Loose M3 screws, nuts and washers from the chamber above must not reach the blades of a high-vacuum pump, whose rotor spins 5 mm below this part. It lies in a 153 mm bore on a ledge that is open to 150 mm, and a retaining ring in a groove starting 0.5 mm above the ledge holds it down; users lift it out to clean it. The pump captures about a third of the gas molecules that arrive, and the screen may cost at most a sixth of the pumping speed. Make 1,000 a year, clean enough for 1e-7 mbar.

Two demands pull against each other: small cells stop hardware, large ones pass gas. Hexagons waste the least area on webs.

- Cells 4.5 mm across flats would keep out a 5.5 mm screw head or nut, and a 7 mm washer, even on edge. A 3 mm shank would fit through, though, and in a 0.5 mm sheet a screw longer than 5.5 mm could hang down onto the blades. So the cells are 2.7 mm across flats and 3.1 mm corner to corner: an M3 thread, at least 2.87 mm across, can't enter, and nuts and washers stay out too.
- Webs of 0.3 mm leave (2.7 / 3.0)² = 81% of the mesh open. With a third captured behind it, 1 / (3 + 1/0.81 − 1) = 0.31 gets through, a loss of 7%. The solid rim shuts another 5% of the opening, and the mesh's thickness turns back 9% of what enters the cells. So 0.81 × 0.95 × 0.91 = 0.70 passes the screen, 1 / (3 + 1/0.70 − 1) = 0.29 gets through, and the loss is an eighth, within a sixth. This is to be tested.
- The sheet is 0.5 mm stainless 304, which fills the height below the groove. Webs of 0.3 mm are too narrow to punch or etch cleanly at that thickness, so the mesh is photo-etched and thinned to 0.25 mm. Round it a rim 1.3 mm wide, which lies on the ledge, keeps the full 0.5 mm. The thin mesh gives more easily than the full sheet would, so whether a dropped screw can push it down to the blades is to be tested.
- The disc is 152.6 mm across and drops into the bore with 0.2 mm all round.

Electropolishing takes off the sharp edges that etching leaves, and gives a clean surface.

The model, in CadQuery:

```python
"""Inlet screen."""

from math import cos, hypot, radians
import cadquery as cq

INLET_BORE = 153
SHEET, MESH_T = 0.5, 0.25  # thickness of the rim, and of the mesh etched thinner inside it
SCREEN_D = INLET_BORE - 0.4
SCREEN_LEDGE = 150
MESH_PITCH, MESH_WEB = 3, 0.3  # cells of 2.7 across flats keep out an M3 thread


def honeycomb(radius, half_width):
    """The middles of the cells within a circle, column by column."""
    n, step = int(radius / MESH_PITCH) + 1, MESH_PITCH * cos(radians(30))
    columns = range(-int(half_width / step), int(half_width / step) + 1)
    return [(i * step, y) for i in columns for j in range(-n, n + 1) if hypot(i * step, y := (j + i % 2 / 2) * MESH_PITCH) <= radius]


SCREEN_CELLS = honeycomb(SCREEN_LEDGE / 2 - 2, SCREEN_LEDGE / 2 - 2)

rim = cq.Workplane("XY").workplane(offset=MESH_T).circle(SCREEN_D / 2).circle(SCREEN_LEDGE / 2).extrude(SHEET - MESH_T)

screen = (
    cq.Workplane("XY")
    .circle(SCREEN_D / 2)
    .pushPoints(SCREEN_CELLS)
    .polygon(6, (MESH_PITCH - MESH_WEB) / cos(radians(30)))
    .extrude(MESH_T, clean=False)
    .union(rim, clean=False)
)

result = screen
```
